- Lower half of the housing round an upright motor and an arm pivot on a hand controller; a separate roof closes it.
- Datum: the pivot axis (x forward, y across) and the mid-plane of the arm's wheel (z).
- The wheel turns beneath; stay above z = 11, and behind x = −71 above the rim of a lower housing at z = 11.8.
- Motor: 40 mm across, axis at x = −71.2, top at z = 88, with an encoder to z = 100.
- Motor post: 44 mm wide, top face at z = 25, M3 threads at x = −49, y = ±14.5. The same screws hold the roof, whose two legs, 9 mm across, end at z = 38.5.
- Pivot: boss 35 mm across, top at z = 34; the lever on it sweeps 15 mm round the axis.
- Roof's lower edge: z = 83 behind x = −80, falling to 47 at x = −33 and 44 at the pivot.
- Base housing: fills the space behind x = −98 below z = 47, with a 15 mm rounded corner on the outer side.
- Carries only its own weight and a passing hand. 180 a year.

The shell has to wrap a tall motor and a low pivot, so it is a long round-ended tube: 183 × 53 mm at the bottom, its sides leaning in toward the top. It has no floor, because the post fills that end, and it drops over the finished drive from above.

At 180 a year I print it in nylon powder with 2 mm walls and paint it. The process needs no supports, so the stepped rim and the cut-out for the base housing cost nothing extra. That cut-out has 0.3 mm of room.

Two lugs, 13.5 mm high, grow from the side walls and stand on the post. Each is drilled for an M3 screw that comes down through the roof, so one pair of screws clamps both halves.

At the front and rear ends a lip 1.2 mm thick rises 3 mm above the rim. It enters the roof with 0.2 mm of room and keeps the seam flush.

CAD program (CadQuery, mm):

```python
"""Pod shell."""

import math
import cadquery as cq

PIVOT_X, PIVOT_R = 150, 89
CLEARANCE = {2: 2.4, 2.5: 2.9, 3: 3.4, 4: 4.5, 5: 5.5, 6: 6.6, 8: 9}  # ISO 273 medium
GAP = 0.3
WALL = 2
BAND_IN = 13
BAND_OUT = 47
PLATE_X = 42
PLATE_T = 10
EAR_R = 15
EAR_IN = 111.8
POST_REAR = PLATE_X + PLATE_T - PIVOT_X
POST_HIGH = 25
POD_LOW = 12
POD_TOP = 108
POD_NOSE = 25
POD_NOSE_TOP = 12
POD_TAIL = -158
POD_TAIL_TOP = -134
POD_W = 53
POD_W_TOP = 45
POD_SEAM = [(-170, 83), (-80, 83, 8), (-33, 47, 8), (0, 44), (40, 44)]
POD_SCREWS = [(-49, -14.5), (-49, 14.5)]
POD_LUG = 13.5


def block(x0, x1, y0, y1, z0, z1):
    return (
        cq.Workplane("XY", origin=(x0, y0, z0))
        .box(x1 - x0, y1 - y0, z1 - z0, centered=False)
    )


def ear(more=0.0):
    """The base housing's tongue on the outer side of the pod."""
    return (
        block(-30 - PIVOT_X, POST_REAR + more, -POD_W, 0, BAND_IN - 10 * more, BAND_OUT + more)
        .edges("|Y and >X and >Z")
        .fillet(EAR_R + more)
    )


def pod_taper(inset):
    """The pod's drafted sides, before the rim is cut."""
    low, top = (POD_TAIL + POD_NOSE) / 2, (POD_TAIL_TOP + POD_NOSE_TOP) / 2
    return (
        cq.Workplane("XY", origin=(low, 0, POD_LOW))
        .slot2D(POD_NOSE - POD_TAIL - 2 * inset, POD_W - 2 * inset)
        .workplane(offset=POD_TOP - POD_LOW)
        .center(top - low, 0)
        .slot2D(POD_NOSE_TOP - POD_TAIL_TOP - 2 * inset, POD_W_TOP - 2 * inset)
        .loft(ruled=True)
    )


def under(line, drop=0.0):
    """All that lies under a line of the pod's side view."""
    points = [(line[0][0], -20), *((x, z - drop) for x, z, *_ in line), (line[-1][0], -20)]
    body = cq.Workplane("XZ", origin=(0, POD_W, 0)).polyline(points).close().extrude(2 * POD_W)
    for x, z, *radius in line:
        if radius:
            corner = cq.selectors.NearestToPointSelector((x, 0, z - drop))
            body = body.edges(corner).fillet(radius[0])
    return body


# locates the roof at both ends
lip = (
    pod_taper(1)
    .intersect(under(POD_SEAM, 0.5))
    .union(pod_taper(WALL + 0.2).intersect(under(POD_SEAM, -3)))
    .cut(pod_taper(WALL + 1.4))
    .cut(under(POD_SEAM, 3))
    .cut(block(-105, -5, -POD_W, POD_W, 0, POD_TOP))
)

# each lug runs from 4.5 inside its screw out into the wall
lugs = (
    cq.Workplane("XY", origin=(0, 0, POST_HIGH))
    .pushPoints([(x, 1.5 * y - math.copysign(2.25, y)) for x, y in POD_SCREWS])
    .rect(9, abs(POD_SCREWS[0][1]) + 4.5)
    .extrude(POD_LUG)
    .edges("|Z")
    .fillet(2)
    .intersect(pod_taper(1))
)

screw_holes = (
    cq.Workplane("XY", origin=(0, 0, POST_HIGH))
    .pushPoints(POD_SCREWS)
    .circle(CLEARANCE[3] / 2)
    .extrude(POD_LUG)
)

pod = (
    pod_taper(0)
    .cut(pod_taper(WALL))
    .intersect(under(POD_SEAM))
    .union(lip)
    .union(lugs)
    .cut(block(-170, POST_REAR + GAP, PIVOT_R - EAR_IN, POD_W, 0, BAND_OUT + GAP))
    .cut(ear(GAP))
    .cut(screw_holes)
)

result = pod
```
